The last link of a folding robot arm holds the wrist drive and carries the gripper, 150 times a year. Its datum is the pivot axis and the face of the hub above it.

The hub has a 37 mm spigot and seven holes, a 4 mm dowel and six M4, evenly spaced on a 45 mm circle. Seen from above, the dowel lies 8.6 degrees anticlockwise from straight ahead. From 2 to 39.5 mm above its face, the previous link swings with a 38.5 mm end radius. The wrist axis lies 144.7 mm ahead; its spindle runs in two 17 x 26 x 5 bearings and has a 60.4 mm belt wheel between 20 and 27 mm below the face.

The motor, 43 mm across and 27 long, stands 43.3 mm behind the wrist, its mounting face 12.5 mm below the hub's, and slides 2 mm. Over it, a shelf with the drive board stands on four M3 posts, two of them 72 mm ahead of the pivot and 9 mm to either side, two 159 mm ahead and 13 mm to either side. The arm's 3 mm cable comes down through the hub and rises from the tongue to this board. The gripper starts 36.5 mm below the hub's face. Folded, a plate 25 mm below that face reaches 82 mm forward. The load is 500 g, 110 mm from the wrist.

Above the pivot there is no room, and beside it there is plenty. The link therefore begins as a tongue 17.5 mm thick under the previous link and rises to full height ahead of it. The rising body is hollowed to a 41.5 mm radius, which leaves 3 mm to the swinging link.

It is milled from a 6061-T6 block: motor room from above, belt room and tongue from below, with 3 mm walls. Each of the three openings has a rebate for a 2 mm lid.

The belt lies in a step under the nose. The step starts 86.7 mm from the pivot, so it passes in front of the plate when folded, while the tongue clears that plate by 7.5 mm.

The wrist bearings sit at both ends of one boss, 13 mm apart at their middles. The payload loads them with 4.9 x 110 / 13 = 41 N. The motor stands on a 5 mm floor with slots for its pilot and two screws.

The part in CadQuery (millimetres):

```python
"""Wrist link. The pivot axis is x = y = 0, and x runs ahead to the wrist; z = 0 is the link's top, 39.5 mm above the hub's face."""

import math
import cadquery as cq

PITCH = {2: 0.4, 2.5: 0.45, 3: 0.5, 4: 0.7, 5: 0.8, 6: 1, 12: 1.5, 16: 1.5}
CLEAR = {2: 2.4, 2.5: 2.9, 3: 3.4, 4: 4.5, 5: 5.5, 6: 6.6}
BEARINGS = {6802: (15, 24, 5), 6803: (17, 26, 5), 6804: (20, 32, 7), 6805: (25, 37, 7), 6901: (12, 24, 6)}
LEAD_IN = 0.4
SEATS = {number: round(d - 0.01, 2) for number, (_, d, _) in BEARINGS.items()}  # M7 housings
BASE_D = 178
SERVO_D = 43
SERVO_PCD = 28
SERVO_WALL = 5
SERVO_SLIDE = 2
PINION_TEETH = 16
WHEEL_TEETH = 64
WRIST_BELT = 219
SHORT_LINK = 123
WRIST_X = 144.7
LINK_T = 37.5
LINK_GAP = 2
END_R = 38.5
WALL = 3
RIM = 1.6
LID_T = 2
LID_BOSS_R = 3.2
CUTTER_R = 4.2
NEAR_DECK = 5
HUB_PCD = 45
HUB_SPIGOT_D = 37
BELT_STRETCH = 0.4
IDLER_TEETH = 22
COUPLINGS = ((60, 30, 480, (76, -22), 76), (30, 30, 645, (105, -20.7), 141), (20, 40, 400, (72, -17), 38))
WRIST_HALF, WRIST_DEEP, NOSE_DEEP, NOSE_R, NOSE_TOP_R, CONE_H, NOSE_BLEND = 29, 57, 74, 38, 30, 44, 8
HEEL_GAP, HEEL_X, STEP_BACK, STEP_HALF, STEP_R = 3, 46, 58, 27, 6
WRIST_FLOOR = -47
SPINDLE_BOSS_TOP = -39
SHELF_POSTS = ((72, 9), (72, -9), (159, 13), (159, -13))
WRIST_LID_SCREWS = ((131, 22.5), (131, -22.5), (52, 22.5), (44, -22.5))
TONGUE_LID_SCREWS = ((-32, 0), (36, 23.5), (36, -23.5))
BELT_LID_SCREWS = ((93.5, 20.5), (93.5, -20.5), (109, 20.5), (109, -20.5))
CENTRE = ((0, 0),)
LINK_STEP = LINK_T + LINK_GAP
LINK_LENGTHS = (SHORT_LINK, 2 * SHORT_LINK, SHORT_LINK)
SERVO_Z = SERVO_WALL - WRIST_DEEP


def polar(radius, angle, about=(0, 0)):
    return about[0] + radius * math.cos(math.radians(angle)), about[1] + radius * math.sin(math.radians(angle))


def bolt_circle(pcd, count, start=0, about=(0, 0)):
    return [polar(pcd / 2, start + 360 * k / count, about) for k in range(count)]


def pitch_r(teeth, pitch):
    return teeth * pitch / (2 * math.pi)


def normals(circles):
    """The outward direction, in degrees, of the tangent from each circle (x, y, r) to the next; anticlockwise, r < 0 is hollow."""
    found = []
    for a, b in zip(circles, [*circles[1:], circles[0]]):
        lean = max(-1, min(1, (a[2] - b[2]) / math.dist(a[:2], b[:2])))
        found.append(math.degrees(math.atan2(b[1] - a[1], b[0] - a[0]) - math.acos(lean)))
    return found


def wraps(circles):
    """For each circle: itself, where the outline arrives on it, how far it turns there, and the straight to the next."""
    out = normals(circles)
    for k, circle in enumerate(circles):
        after = circles[(k + 1) % len(circles)]
        turn = (out[k] - out[k - 1]) % 360 if circle[2] >= 0 else -((out[k - 1] - out[k]) % 360)
        yield circle, out[k - 1], turn, (polar(circle[2], out[k], circle), polar(after[2], out[k], after))


def girth(circles):
    return sum(math.radians(turn) * circle[2] + math.dist(*straight) for circle, _, turn, straight in wraps(circles))


def flipped(circles):
    return [(x, -y, r) for x, y, r in reversed(circles)]


def solve(gives, wanted, low, high):
    """The size between low and high at which a rising function gives the wanted value, to 0.01 mm."""
    while high - low > 0.001:
        middle = (low + high) / 2
        low, high = (middle, high) if gives(middle) < wanted else (low, middle)
    return round(low, 2)


def belt_span(length):
    return solve(lambda c: girth([(0, 0, pitch_r(WHEEL_TEETH, 3)), (c, 0, pitch_r(PINION_TEETH, 3))]), length, 30, 100)


def belt_wheels(link, out):
    """The wheels (x, y, teeth) of a link's belt, anticlockwise, with the left tensioner this far off the link's middle."""
    near, far, _, right, left = COUPLINGS[link]
    return [(0, 0, near), (*right, IDLER_TEETH), (LINK_LENGTHS[link], 0, far), (left, out, IDLER_TEETH)]


def pitch_circles(link, out):
    return [(x, y, pitch_r(teeth, 5)) for x, y, teeth in belt_wheels(link, out)]


def idler_out(link):
    near, far, length, _, left = COUPLINGS[link]
    touching = pitch_r(near + (far - near) * left / LINK_LENGTHS[link] - IDLER_TEETH, 5)
    return solve(lambda out: girth(pitch_circles(link, out)), length + BELT_STRETCH, touching + 2, 60)


def hub_turn(link):
    """By how many degrees the belt's teeth turn the far hub out of line when the arm is stretched; the next link's holes are turned alike."""
    near, idler, far, _ = wraps(pitch_circles(link, idler_out(link)))
    arcs = ((near[1] + near[2] - 180) % 360, near[0][2]), (idler[2], idler[0][2]), (-far[1] % 360, far[0][2])
    run = sum(math.radians(turn) * radius for turn, radius in arcs) + math.dist(*near[3]) + math.dist(*idler[3])
    return round(math.degrees(-run % (5 + 5 * BELT_STRETCH / COUPLINGS[link][2]) / far[0][2]), 1)


def hub_holes(turn=0):
    """The dowel and the six screws by which a link hangs on a hub."""
    holes = bolt_circle(HUB_PCD, 7, turn)
    return holes[:1], holes[1:]


WRIST_MOTOR_X = WRIST_X - belt_span(WRIST_BELT)
SERVO_SCREWS = bolt_circle(SERVO_PCD, 2, 90)


def outline(circles, inset=0.0):
    """The face inside a band drawn round the circles."""
    steps = list(wraps([(x, y, r - inset) for x, y, r in circles]))
    first = polar(steps[0][0][2], steps[0][1], steps[0][0])
    band = cq.Workplane("XY").moveTo(*first)
    for k, (circle, start, turn, (leave, arrive)) in enumerate(steps):
        last, touching = k == len(steps) - 1, math.dist(leave, arrive) < 0.01
        end = first if last and touching else leave
        band = band.threePointArc(polar(circle[2], start + turn / 2, circle), end)
        if not touching and not last:
            band = band.lineTo(*arrive)
    return cq.Face.makeFromWires(band.close().val())


def oblong(x0, x1, y0, y1):
    corners = [cq.Vector(x0, y0), cq.Vector(x1, y0), cq.Vector(x1, y1), cq.Vector(x0, y1)]
    return cq.Face.makeFromWires(cq.Wire.makePolygon(corners, close=True))


def slots(width, *ends):
    return [outline([(*a, width / 2), (*b, width / 2)]) for a, b in ends]


def grown(plan, amount):
    wires = [wire for face in plan.Faces() for wire in face.outerWire().offset2D(amount)]
    return cq.Compound.makeCompound([cq.Face.makeFromWires(wire) for wire in wires])


def milled(plan, radius=CUTTER_R):
    """A pocket as a cutter of this radius leaves it."""
    return grown(grown(plan, -radius), radius)


def slab(plan, z0, z1):
    faces = plan.moved(cq.Location(cq.Vector(0, 0, z0))).Faces()
    return cq.Compound.makeCompound([cq.Solid.extrudeLinear(face, cq.Vector(0, 0, z1 - z0)) for face in faces])


def disc(d, z0, z1, at=CENTRE):
    return cq.Workplane("XY", origin=(0, 0, z0)).pushPoints(at).circle(d / 2).extrude(z1 - z0)


def tapped(d, face, depth, at=CENTRE):
    """A blind thread from the face, over a drilled hole two pitches deeper; depth has the sign of its direction."""
    drill = disc(d - PITCH[d], face, face + depth + math.copysign(2 * PITCH[d], depth), at)
    return drill.union(disc(d, face, face + depth, at))


def seat(d, face, floor, about=(0, 0)):
    """A fitting bore with its lead-in."""
    lead = face + math.copysign(LEAD_IN, floor - face)
    return (
        cq.Workplane("XZ", origin=(*about, 0))
        .polyline([(0, face), (d / 2 + LEAD_IN, face), (d / 2, lead), (d / 2, floor), (0, floor)])
        .close()
        .revolve(360, (0, 0, 0), (0, 1, 0))
    )


def nearest(circles, p):
    """The point nearest to p on the band round the circles."""
    found = []
    for (x, y, r), start, turn, (a, b) in wraps(circles):
        bearing = math.degrees(math.atan2(p[1] - y, p[0] - x)) + (180 if r < 0 else 0)
        if (bearing - start) * math.copysign(1, turn) % 360 <= abs(turn):
            found.append(polar(r, bearing, (x, y)))
        dx, dy = b[0] - a[0], b[1] - a[1]
        along = ((p[0] - a[0]) * dx + (p[1] - a[1]) * dy) / (dx * dx + dy * dy or 1)
        along = max(0, min(1, along))
        found.append((a[0] + along * dx, a[1] + along * dy))
    return min(found, key=lambda q: math.dist(p, q))


def lid_bosses(screws, circles):
    """A boss round each screw, joined to the nearest wall."""
    return slots(2 * LID_BOSS_R, *((p, nearest(circles, p)) for p in screws))


def nose_circles(radius, half):
    """The round nose, and the blends by which it leaves flanks of this half width."""
    hollow = (WRIST_X - math.sqrt((radius + NOSE_BLEND) ** 2 - (half + NOSE_BLEND) ** 2), half + NOSE_BLEND, -NOSE_BLEND)
    return [*flipped([hollow]), (WRIST_X, 0, radius), hollow]


def wrist_plan(radius):
    """The upper body; its heel is hollowed so that the third link clears it when folded."""
    clear = END_R + HEEL_GAP
    horn = (math.sqrt((clear + 2) ** 2 - (WRIST_HALF - 2) ** 2), 2 - WRIST_HALF, 2)
    return [*nose_circles(radius, WRIST_HALF), (HEEL_X + 4, WRIST_HALF - 4, 4), (0, 0, -clear), horn]


TONGUE_WAIST = (HEEL_X + 10, WRIST_HALF + 60, -60)
TONGUE_PLAN = [*nose_circles(NOSE_R, WRIST_HALF), TONGUE_WAIST, (0, 0, END_R), *flipped([TONGUE_WAIST])]
STEP_CORNER = (WRIST_X - STEP_BACK + STEP_R, STEP_HALF - STEP_R, STEP_R)
STEP_PLAN = [*nose_circles(NOSE_R, STEP_HALF), STEP_CORNER, *flipped([STEP_CORNER])]
TONGUE_END = 62  # where the tongue's pocket and lid end


def tongue_plan(inset, radius):
    return milled(outline(TONGUE_PLAN, inset).intersect(oblong(-BASE_D, TONGUE_END + WALL - inset, -BASE_D, BASE_D)), radius)


axis, top = (WRIST_X, 0), outline(wrist_plan(NOSE_TOP_R))
levels = [CONE_H * k / 8 for k in range(9)]
nose = [
    outline(wrist_plan(NOSE_TOP_R + (NOSE_R - NOSE_TOP_R) * z / CONE_H)).moved(cq.Location(cq.Vector(0, 0, -z))).outerWire()
    for z in levels
]
_, bore, width = BEARINGS[6803]

part = (
    cq.Workplane(obj=cq.Solid.makeLoft(nose))
    .union(slab(outline(TONGUE_PLAN), -CONE_H, -WRIST_DEEP))
    .union(slab(outline(TONGUE_PLAN).intersect(oblong(-BASE_D, 80, -BASE_D, BASE_D)), -LINK_STEP, -CONE_H))
    .union(slab(outline(STEP_PLAN), -WRIST_DEEP, -NOSE_DEEP))
)

room = milled(grown(top, -WALL).cut(*lid_bosses(WRIST_LID_SCREWS, wrist_plan(NOSE_TOP_R))).clean(), 5.2)
boss = [
    cq.Face.makeFromWires(cq.Wire.makeCircle((bore + 5) / 2, cq.Vector(*axis), cq.Vector(0, 0, 1))),
    *slots(2 * LID_BOSS_R, *((axis, screw) for screw in WRIST_LID_SCREWS[:2])),
]
servo = cq.Workplane("XY", origin=(WRIST_MOTOR_X, 0, WRIST_FLOOR)).slot2D(SERVO_D + 2 + SERVO_SLIDE, SERVO_D + 2)
part = (
    part.cut(slab(milled(grown(top, -RIM), 3.2), 0, -LID_T))
    .cut(slab(room, -LID_T, SPINDLE_BOSS_TOP))
    .cut(slab(milled(room.cut(*boss).clean(), 5.1), SPINDLE_BOSS_TOP, WRIST_FLOOR))
    .cut(servo.extrude(SERVO_Z - WRIST_FLOOR))
)

tongue_room = tongue_plan(WALL, 4.5).cut(*lid_bosses(TONGUE_LID_SCREWS, TONGUE_PLAN)).clean()
belt_room = outline(STEP_PLAN, WALL).cut(*lid_bosses(BELT_LID_SCREWS, STEP_PLAN)).clean()
part = (
    part.cut(slab(tongue_plan(RIM, 5.5), LID_T - WRIST_DEEP, -WRIST_DEEP))
    .cut(slab(milled(tongue_room), -LINK_STEP - NEAR_DECK, -WRIST_DEEP))
    .cut(slab(outline(STEP_PLAN, RIM), LID_T - NOSE_DEEP, -NOSE_DEEP))
    .cut(slab(milled(belt_room), -WRIST_DEEP, -NOSE_DEEP))
)

# The bore, dowel hole and screw holes by which a link hangs on a hub
pin, screws = hub_holes(hub_turn(2))
part = (
    part.cut(seat(HUB_SPIGOT_D, -LINK_STEP, -LINK_STEP - NEAR_DECK))
    .cut(disc(4.03, -LINK_STEP, -LINK_STEP - NEAR_DECK, pin))
    .cut(disc(CLEAR[4], -LINK_STEP, -LINK_STEP - NEAR_DECK, screws))
)

# The slots that let a servomotor slide to tension its belt
servo_face = cq.Workplane("XY", origin=(WRIST_MOTOR_X, 0, SERVO_Z))
part = part.cut(servo_face.slot2D(17 + SERVO_SLIDE, 17).extrude(-SERVO_WALL)).cut(
    cq.Workplane("XY", origin=(WRIST_MOTOR_X, 0, SERVO_Z))
    .pushPoints(SERVO_SCREWS)
    .slot2D(CLEAR[3] + SERVO_SLIDE, CLEAR[3])
    .extrude(-SERVO_WALL)
)

part = (
    part.cut(disc(bore - 2.5, SPINDLE_BOSS_TOP, -WRIST_DEEP, [axis]))
    .cut(seat(SEATS[6803], SPINDLE_BOSS_TOP, SPINDLE_BOSS_TOP - width, axis))
    .cut(seat(SEATS[6803], -WRIST_DEEP, width - WRIST_DEEP, axis))
    .cut(tapped(2.5, -LID_T, -5.5, WRIST_LID_SCREWS))
    .cut(tapped(2.5, LID_T - WRIST_DEEP, 5.5, TONGUE_LID_SCREWS))
    .cut(tapped(2.5, LID_T - NOSE_DEEP, 5.5, BELT_LID_SCREWS))
    .cut(tapped(3, WRIST_FLOOR, -6, SHELF_POSTS))
)

result = part
```
